This is the body of a three-jaw air gripper: cylinder, jaw guide and air manifold. Heights run from its lower joint face. Jaws point to 90, 210 and 330°.

- Cup below: six M5 screws 24° beside the jaws and dowels of 5 at 12° and 168°, all at radius 45. The screws at 114, 234 and 354° reach 35.7 in: they draw the cup shut against its springs, and must still hold when it is let down 33.2 and the springs are slack. The other three reach 10.7.
- Piston: 79.7 across, top stop at 21.5, 6.5 bar on either side.
- Rod: 16, with 900 N sideways. Its three-armed head, arms 14 wide and 24.75 long, works between 24.5 and 48.3.
- Jaws: underside 30, ribs at 33, 37.5 and 42, tips 1.1 thick, flanks 15°, 25.6 across; 18 wide above 44. Each pushes upward with up to 2,310 N.
- M6 bolts: radius 45, midway between jaws.
- Air: G1/8 near 270°; passages down at radius 44, 246° and 294°.
- Switches: 8 mm at radius 51 under each jaw; 4 mm magnetic at 48.5°.
- Cover: 40.5 across, M3 screws at radius 15.8.
- Room also for pushers of 12 at radius 28.5 midway between jaws, an optional dust cover on M3 screws, M5 purge air and a label of 24 × 9.
- 600 a year, light, no casting tools, no hand fitting.

Light weight and no casting tools point to 7075 aluminium bar, turned, milled and hard anodised.

The bore is 80, which leaves the piston 0.15 a side. A boss of 24 hangs from the cylinder's roof and holds a bush 15 long, so the rod's 900 N become 900 / (16 × 15) = 3.8 MPa on average. A groove below the bush takes the rod seal.

The jaw grooves are milled with 0.035 of play per flank; the coat takes 0.012 of it. They run 3 past the axis, so a shaving broach can size them and run out in the open middle. It has only 16 there before it meets the corner between the other two guides, so it must be shorter than that: a single form tooth, pushed in and drawn back. That replaces hand fitting. A pocket 15.5 wide in their floor clears the lowered arms.

Each port has a relief of 13.5 behind its thread. The 3 mm air drilling passes beside the thread and opens into that relief, so a fitting's stud can't cover it. The bolt ledges at 32 are cut into three flattened sides.

The model, in CadQuery:

```python
"""Housing."""

from math import acos, cos, degrees, radians, sin, sqrt, tan
import cadquery as cq

HEAD_D = 120
BASE_D = 102
JAW_ANGLES = (90, 210, 330)
SIDE_ANGLES = (30, 150, 270)
LEAD, EDGE = 0.3, 0.5  # chamfers: mouths of small holes; edges and large bores
POINT = tan(radians(31))  # height of a drill's point over its radius
M3 = (3, 0.5, 2.5)
M5 = (5, 0.8, 4.2)
G1_8 = (9.73, 0.907, 8.8)  # ISO 228 G1/8
HOUSING_H, FLANGE_Z, LEDGE_Z, SLOPE_Z = 50, 19, 32, 42
FLAT_R, WALL_R, SLOPE_ANGLE, RIM_CHAMFER, SLOPE_EDGE = 50.5, 45, 35, 0.8, 0.5
SLOPE_TOP_R = WALL_R - (HOUSING_H - SLOPE_Z) * tan(radians(SLOPE_ANGLE))
LEDGE_EDGE, LEDGE_EDGE_ANGLES = 0.4, (degrees(acos(FLAT_R / (HEAD_D / 2))) - 1, 40)  # chamfer on the round ends of a ledge, up to its wall
BOLT_R, BOLT_D, SCALLOP_D = 45, 6.6, 11.5  # three M6 bolts on PCD 90
PUSHER_R, PUSHER_D, PUSHER_STEP_D, PUSHER_STEP = 28.5, 12, 13.5, 3.5
PUSHER_DEPTH = 24
PUSHER_SCREW_R, PUSHER_SCREW_Z = BOLT_R - SCALLOP_D / 2, 36  # countersunk M3 holes in the backs of the scallops
DUST_T, DUST_Z = 11, 27  # holes for an optional dust cover
DUST_THREAD, DUST_DRILL = 6, 8
DUST_R = sqrt((HEAD_D / 2) ** 2 - DUST_T ** 2)
LABEL_AT, LABEL_L, LABEL_W, LABEL_T, LABEL_GAP = (20.3, -33.4), 24, 9, 0.3, 0.3
RECESS_D = 41.2
RECESS_DEPTH = 1.3
COVER_SCREW_R = 15.8
COVER_THREAD = 4.3
COVER_DRILL = 5.1
BORE_D, BORE_DEPTH, BORE_LEAD, SEAL_LEAD_ANGLE = 80, 21.5, 1.5, 15
POCKET_Z, POCKET_W, POCKET_R, POCKET_CORNER, POCKET_HUB_D = 24.2, 15.5, 27.5, 5.5, 20  # room for the lowered wedge
BUSH_D = 18
BUSH_L = 15
BUSH_SUNK = 1
ROD_CLEAR_D = 16.3
BOSS_D = 24
SEAL_LAND = 1.2
ROD_GROOVE_D = 19.3
ROD_GROOVE_W = 2.7
BUSH_Z = POCKET_Z - BUSH_SUNK - BUSH_L
ROD_RING_Z = BUSH_Z - SEAL_LAND - ROD_GROOVE_W / 2
BOSS_Z = ROD_RING_Z - ROD_GROOVE_W / 2 - SEAL_LAND
PORT_SPREAD, PORT_Z, PORT_FACE_R, PORT_FACE_D = 14.5, 10, 50, 15.5
PORT_A, PORT_B = 270 - PORT_SPREAD, 270 + PORT_SPREAD
PORT_THREAD, PORT_RELIEF, PORT_DRILL, PORT_RELIEF_D = 6, 8.5, 8.8, 13.5
AIR_R, AIR_D, AIR_SPREAD = 44, 3, 24
AIR_A, AIR_B = 270 - AIR_SPREAD, 270 + AIR_SPREAD
AIR_POCKET_D, AIR_POCKET_W, AIR_POCKET_R = 16, 1.5, 37  # leads B above the piston
PLUG_THREAD = 7
PURGE_ANGLE, PURGE_T, PURGE_Z = 150, -9, 28
PURGE_DRILL = 38
JAW_Z = 30
JAW_H = 21
JAW_W = 18
RIB_FIRST, RIB_PITCH, RIB_COUNT, RIB_TIP, RIB_ANGLE, RIB_ROOT_W, RIB_OVER_W = 3, 4.5, 3, 1.1, 15, 18.6, 25.6
RIB_Z = [RIB_FIRST + k * RIB_PITCH for k in range(RIB_COUNT)]
RIB_SHOULDER = 14  # where the rib roots step in to the jaw's width
FLANK_PLAY, SIDE_PLAY, FLOOR_PLAY = 0.035, 0.2, 0.3  # anodising takes 0.012 of each
GUIDE_RUNOUT = 3  # the guides run this far past the axis
SEAM_EDGE = 0.2
SCREW_SPREAD = 24
SHORT_ANGLES, DRAW_ANGLES = ([a + s * SCREW_SPREAD for a in JAW_ANGLES] for s in (-1, 1))
SCREW_THREAD, SCREW_DRILL, DRAW_THREAD, DRAW_DRILL = 12, 14.5, 37, 39.5
DOWEL_ANGLES = (12, 168)
DOWEL_D = 5
DOWEL_DEPTH = 8
DOWEL_DRILL_D, DOWEL_DRILL = 4.8, 10
PRESS = 0.02
SENSOR_R = 51
SENSOR_D = 8
SENSOR_PLAY = 0.2
SENSOR_STOP_D, SENSOR_STOP_T = 7, 0.5  # a lip in the guide's floor stops the switch 1 under the steel cam that the jaw carries
SENSOR_STOP_Z = JAW_Z - FLOOR_PLAY - SENSOR_STOP_T
SEAT_R = 49
BRACKET_T = 8
BRACKET_Z = -1
BRACKET_SCREWS = ((6.5, 4), (6.5, 12), (-6.5, 8))
BRACKET_THREAD = 6.2
BRACKET_DRILL = 7
SWITCH_ANGLE, SWITCH_PITCH, SWITCH_SLOT_W, NOTCH_W = 48.5, 6, 3.5, 12
SWITCH_R, SWITCH_D, SWITCH_DEPTH = 45, 4.2, 30  # C-slots for magnetic switches of 4
NOTCH_R = 48
NOTCH_CORNER = 3.5


def polar(r, angle, t=0):
    """The point r out along angle and t to the left of that line."""
    a = radians(angle)
    return r * cos(a) - t * sin(a), r * sin(a) + t * cos(a)


def facing(angle, r, t=0, z=0):
    """A plane that looks outward along angle, with its x to the left of that line and its y up."""
    return cq.Plane(cq.Vector(*polar(r, angle, t), z), cq.Vector(*polar(0, angle, 1)), cq.Vector(*polar(1, angle)))


def radial(angle):
    """The upright plane through the axis, with its x outward along angle and its y up."""
    return cq.Plane(cq.Vector(0, 0, 0), cq.Vector(*polar(1, angle)), cq.Vector(*polar(0, angle, -1)))


def over(r, angle, z):
    """A plane on a top side."""
    return cq.Plane(cq.Vector(*polar(r, angle), z), cq.Vector(1, 0, 0), cq.Vector(0, 0, 1))


def under(r, angle, t=0, z=0):
    """A plane on an underside."""
    return cq.Plane(cq.Vector(*polar(r, angle, t), z), cq.Vector(1, 0, 0), cq.Vector(0, 0, -1))


def turned(points):
    """The solid that the (radius, height) points sweep about z."""
    return cq.Workplane("XZ").polyline(points).close().revolve(360, (0, 0, 0), (0, 1, 0))


def placed(tool, planes):
    """A copy of the tool on each of the planes."""
    return cq.Workplane("XY").newObject([tool.val().moved(cq.Location(plane)) for plane in planes])


def hole(*steps, lead=LEAD, point=False, above=0):
    """A hole to subtract, along -z: (diameter, depth) steps, a chamfered mouth, and a flat floor or a drill's point."""
    mouth = steps[0][0] / 2 + lead
    points = [(0, above), (mouth, above)] + [(mouth, 0)] * bool(above and lead)
    top = lead
    for d, depth in steps:
        points += [(d / 2, -top)] * bool(top) + [(d / 2, -depth)]
        top = depth
    return turned(points + [(0, -top - point * POINT * d / 2)])


def tapped(thread, length, drilled, point=True, above=0):
    return hole((thread[0], length), (thread[2], drilled), point=point, above=above)


def rib_half(y):
    """Half the thickness of a rib at y from the jaw's middle."""
    return RIB_TIP / 2 + (RIB_OVER_W / 2 - y) * tan(radians(RIB_ANGLE))


def ribbed(top, side=0, flank=0, floor=0):
    """The section of a jaw, or with play that of its guide: (y, z) points."""
    root, tip, grow = RIB_ROOT_W / 2 + side, RIB_OVER_W / 2 + side, flank / cos(radians(RIB_ANGLE))
    rib = [(root, rib_half(root)), (tip, rib_half(tip))]
    half = [(root, -floor)]
    for z in RIB_Z:
        half += [(y, z - h - grow) for y, h in rib] + [(y, z + h + grow) for y, h in reversed(rib)]
    half += [(root, RIB_SHOULDER + floor), (JAW_W / 2 + side, RIB_SHOULDER + floor), (JAW_W / 2 + side, top)]
    return half + [(-y, z) for y, z in reversed(half)]


GUIDE = [(y, JAW_Z + z) for y, z in ribbed(JAW_H, SIDE_PLAY, FLANK_PLAY, FLOOR_PLAY)]


def housing_inside():
    """The inside of the housing, from the joint face round the boss and up to the bush."""
    bore, boss, rod, groove = BORE_D / 2, BOSS_D / 2, ROD_CLEAR_D / 2, ROD_GROOVE_W / 2
    return [(bore + BORE_LEAD * tan(radians(SEAL_LEAD_ANGLE)), 0), (bore, BORE_LEAD), (bore, BORE_DEPTH), (boss, BORE_DEPTH), (boss, BOSS_Z + EDGE), (boss - EDGE, BOSS_Z),
            (rod + LEAD, BOSS_Z), (rod, BOSS_Z + LEAD), (rod, ROD_RING_Z - groove), (ROD_GROOVE_D / 2, ROD_RING_Z - groove), (ROD_GROOVE_D / 2, ROD_RING_Z + groove),
            (rod, ROD_RING_Z + groove), (rod, BUSH_Z), (BUSH_D / 2, BUSH_Z)]


head, base, recess, seat = HEAD_D / 2, BASE_D / 2, RECESS_D / 2, HOUSING_H - RECESS_DEPTH
slot = JAW_W / 2 + SIDE_PLAY

# Round blank: cylinder with the rod's boss, flange and the recess for the cover
housing = turned(housing_inside() + [(BUSH_D / 2, seat), (recess, seat), (recess, HOUSING_H - LEAD), (recess + LEAD, HOUSING_H),
                                     (head, HOUSING_H), (head, FLANGE_Z + LEAD), (head - LEAD, FLANGE_Z),
                                     (base, FLANGE_Z), (base, SEAM_EDGE), (base - SEAM_EDGE, 0)])

# Three sides: flat, bolt ledge, wall, and a slope that is chamfered all round
side = [(FLAT_R, FLANGE_Z), (FLAT_R, LEDGE_Z - LEAD), (FLAT_R - LEAD, LEDGE_Z), (WALL_R, LEDGE_Z), (WALL_R, SLOPE_Z),
        (SLOPE_TOP_R, HOUSING_H), (HEAD_D, HOUSING_H), (HEAD_D, FLANGE_Z)]
for angle in SIDE_ANGLES:
    housing = housing.cut(cq.Workplane(radial(angle)).polyline(side).close().extrude(head, both=True))
slopes = [face for face in housing.faces("%PLANE").vals() if abs(face.normalAt().z - sin(radians(SLOPE_ANGLE))) < 1e-4]
housing = housing.newObject([edge for face in slopes for edge in face.Edges()]).chamfer(SLOPE_EDGE)

# A scallop with broken edges over each bolt hole
housing = housing.cut(
    cq.Workplane("XY", origin=(0, 0, LEDGE_Z))
    .polarArray(BOLT_R, SIDE_ANGLES[0], 360, 3)
    .circle(SCALLOP_D / 2)
    .extrude(HOUSING_H)
)
scallops = [housing.faces("%CYLINDER").faces(cq.selectors.NearestToPointSelector((*polar(BOLT_R, a), LEDGE_Z))).val() for a in SIDE_ANGLES]
housing = housing.newObject([edge for face in scallops for edge in face.Edges() if edge.Center().z > LEDGE_Z + 1]).chamfer(LEAD)
housing = housing.cut(placed(hole((BOLT_D, LEDGE_Z), lead=LEDGE_EDGE), [over(BOLT_R, a, LEDGE_Z) for a in SIDE_ANGLES]))

# Chamfers on the rim of the top and on the round ends of the ledges
housing = housing.cut(turned([(head - RIM_CHAMFER, HOUSING_H), (head, HOUSING_H), (head, HOUSING_H - RIM_CHAMFER)]))
corner = [(head - LEDGE_EDGE, LEDGE_Z), (head, LEDGE_Z), (head, LEDGE_Z - LEDGE_EDGE)]
first, last = LEDGE_EDGE_ANGLES
for angle in SIDE_ANGLES:
    for start in (first, -last):
        housing = housing.cut(
            cq.Workplane(radial(angle + start)).polyline(corner).close().revolve(last - first, (0, 0, 0), (0, 1, 0))
        )

# Multi-tooth guides, and the pocket for the wedge in their floor
edges = [(-slot, HOUSING_H - EDGE), (slot, HOUSING_H - EDGE), (slot + EDGE, HOUSING_H), (-slot - EDGE, HOUSING_H)]
for angle in JAW_ANGLES:
    housing = housing.cut(cq.Workplane(facing(angle, -GUIDE_RUNOUT)).polyline(GUIDE).close().extrude(HEAD_D))
    housing = housing.cut(cq.Workplane(facing(angle, 0)).polyline(edges).close().extrude(HEAD_D))
pocket = cq.Workplane("XY", origin=(0, 0, POCKET_Z)).circle(POCKET_HUB_D / 2).extrude(JAW_Z - POCKET_Z)
arm = (
    cq.Workplane("XY", origin=(POCKET_R / 2, 0, POCKET_Z))
    .rect(POCKET_R, POCKET_W)
    .extrude(JAW_Z - POCKET_Z)
    .edges("|Z")
    .fillet(POCKET_CORNER)
)
for angle in JAW_ANGLES:
    pocket = pocket.union(arm.rotate((0, 0, 0), (0, 0, 1), angle))
housing = housing.cut(pocket)
housing = housing.cut(hole((BUSH_D, 2 * EDGE), lead=EDGE).translate((0, 0, POCKET_Z)))

# Top: pusher bores with their set-screw holes, cover screws, label pocket
housing = housing.cut(placed(hole((PUSHER_STEP_D, PUSHER_STEP), (PUSHER_D, PUSHER_DEPTH)), [over(PUSHER_R, a, HOUSING_H) for a in SIDE_ANGLES]))
housing = housing.cut(placed(hole((M3[0], PUSHER_SCREW_R - PUSHER_R), lead=LEAD + EDGE),
                             [facing(a, PUSHER_SCREW_R + EDGE, z=PUSHER_SCREW_Z) for a in SIDE_ANGLES]))
housing = housing.cut(placed(tapped(M3, COVER_THREAD, COVER_DRILL, point=False), [over(COVER_SCREW_R, a, seat) for a in SIDE_ANGLES]))
housing = housing.cut(
    cq.Workplane("XY", origin=(*LABEL_AT, HOUSING_H))
    .slot2D(LABEL_L + 2 * LABEL_GAP, LABEL_W + 2 * LABEL_GAP)
    .extrude(-LABEL_T)
)

# Under each jaw: seat and bore for an inductive switch, holes for its bracket and for a dust cover
housing = housing.cut(
    cq.Workplane("XY")
    .polarArray(SEAT_R + BRACKET_T / 2, JAW_ANGLES[0], 360, 3)
    .rect(BRACKET_T, BASE_D)
    .extrude(FLANGE_Z)
)
for d, height in ((SENSOR_D + SENSOR_PLAY, SENSOR_STOP_Z), (SENSOR_STOP_D, JAW_Z)):
    housing = housing.cut(cq.Workplane("XY").polarArray(SENSOR_R, JAW_ANGLES[0], 360, 3).circle(d / 2).extrude(height))
housing = housing.cut(placed(tapped(M3, BRACKET_THREAD, BRACKET_DRILL),
                             [facing(a, SEAT_R, t, BRACKET_Z + z) for a in JAW_ANGLES for t, z in BRACKET_SCREWS]))
housing = housing.cut(placed(tapped(M3, DUST_THREAD, DUST_DRILL, above=1),
                             [facing(a, DUST_R, t, DUST_Z) for a in JAW_ANGLES for t in (-DUST_T, DUST_T)]))

# Two C-slots for magnetic switches, in a notch of the cylinder
housing = housing.cut(
    cq.Workplane("XY", origin=(NOTCH_R + NOTCH_W / 2, 0, 0))
    .rect(NOTCH_W, NOTCH_W)
    .extrude(FLANGE_Z)
    .edges("|Z")
    .fillet(NOTCH_CORNER)
    .rotate((0, 0, 0), (0, 0, 1), SWITCH_ANGLE)
)
for t in (-SWITCH_PITCH / 2, SWITCH_PITCH / 2):
    housing = housing.cut(placed(hole((SWITCH_D, SWITCH_DEPTH), lead=0, point=True), [under(SWITCH_R, SWITCH_ANGLE, t)]))
    housing = housing.cut(
        cq.Workplane(facing(SWITCH_ANGLE, SWITCH_R, t))
        .slot2D(2 * LEDGE_Z + SWITCH_SLOT_W, SWITCH_SLOT_W, 90)
        .extrude(head - SWITCH_R)
    )

# Air: two G1/8 ports, their drillings, the pocket under the roof, and the purge port
ports = [facing(a, PORT_FACE_R, z=PORT_Z) for a in (PORT_A, PORT_B)]
for port in ports:
    housing = housing.cut(cq.Workplane(port).circle(PORT_FACE_D / 2).extrude(base - PORT_FACE_R + 1))
housing = housing.cut(placed(hole((G1_8[0], PORT_THREAD), (PORT_RELIEF_D, PORT_RELIEF), (G1_8[2], PORT_DRILL)), ports))
for angle, depth in ((AIR_A, PORT_Z + AIR_D), (AIR_B, BORE_DEPTH)):
    housing = housing.cut(placed(hole((AIR_D, depth), lead=0, point=True), [under(AIR_R, angle)]))
housing = housing.cut(cq.Workplane(over(AIR_POCKET_R, AIR_B, BORE_DEPTH)).circle(AIR_POCKET_D / 2).extrude(-AIR_POCKET_W))
housing = housing.cut(placed(tapped(M5, PLUG_THREAD, PURGE_DRILL), [facing(PURGE_ANGLE, FLAT_R, PURGE_T, PURGE_Z)]))

# Joint face: screws and dowels of the cup below
housing = housing.cut(placed(tapped(M5, SCREW_THREAD, SCREW_DRILL), [under(BOLT_R, a) for a in SHORT_ANGLES]))
housing = housing.cut(placed(tapped(M5, DRAW_THREAD, DRAW_DRILL), [under(BOLT_R, a) for a in DRAW_ANGLES]))
housing = housing.cut(placed(hole((DOWEL_D - PRESS, DOWEL_DEPTH), (DOWEL_DRILL_D, DOWEL_DRILL), point=True),
                             [under(BOLT_R, a) for a in DOWEL_ANGLES]))

result = housing
```
